The track frame of our carrier is a steel box, open below, and its end toward the drive sprocket is open too. Design the piece that closes that end and keeps the two walls square to each other.

Measured from the frame's centreline and from the floor:
- The section is 132 wide, from 79 to 248 high, in 5 mm plate. The upper outer edge is a bend of 12 outside radius.
- The rubber track's lower run passes beneath. Its guide horns reach 31 to each side of the centreline and 80 high, and need 4 of clearance at the sides.
- The sprocket's rim is 61 beyond the frame's end.

A track roller sits 73 inside this end. When the laden machine turns on a crest, the roller pushes the walls sideways with 9.6 kN x 0.7 = 6.7 kN. Mud and stones are normal. Quantity: 300 a year.

A flat plate across the section is the simplest way to stop the walls leaning, since it takes the side load in its own plane. I cut it by laser from 8 mm S355 and weld it round the frame's end. At 132 mm width, 6700 N / (132 x 8) gives 6 MPa of shear, so strength isn't the issue.

The outline repeats the section, with a 12 mm corner where the frame is bent and a 3 mm corner on the other side.

The horns decide the lower edge. Their tips are at 80 mm and the plate starts at 79, so a straight edge would touch them. A notch 70 mm wide clears them by 4 mm at each side. Its inner corners have a 5 mm radius.

A notch 10 mm high would clear them by 9 mm above, but only while the track lies flat. The upper face of its band runs at 47 mm, and a stone between roller and sprocket can lift it until it meets the walls' lower edge at 79. The horns then rise 32 mm, to 112, and would strike the edge of such a notch at 89, where they can catch and tear. So I make the notch 40 mm high, up to 119, which leaves 7 mm above the lifted horns. The legs beside it are 31 mm wide; even with the side load at their lower ends, 3350 N x 40 / (8 x 31² / 6) gives 105 MPa in each, well below the 355 MPa yield.

The model, in CadQuery:

```python
"""Frame end."""

import cadquery as cq

HORN_OUT = 31
PLATE_R = 12
FRAME_W = 132
FRAME_Z = (79, 248)
END_PLATE_T = 8

(z0, z1), y, gap, high = FRAME_Z, FRAME_W / 2, HORN_OUT + 4, FRAME_Z[0] + 40  # clears the horns by 7 when a stone lifts the band to the walls

result = (
    cq.Workplane("XY")
    .polyline([(-y, z0), (-gap, z0), (-gap, high), (gap, high), (gap, z0), (y, z0), (y, z1), (-y, z1)])
    .close()
    .extrude(END_PLATE_T)
    .edges("|Z").edges(">>Y[1]").fillet(5)
    .edges("|Z and >X and >Y").fillet(3)
    .edges("|Z and <X and >Y").fillet(PLATE_R)
)
```
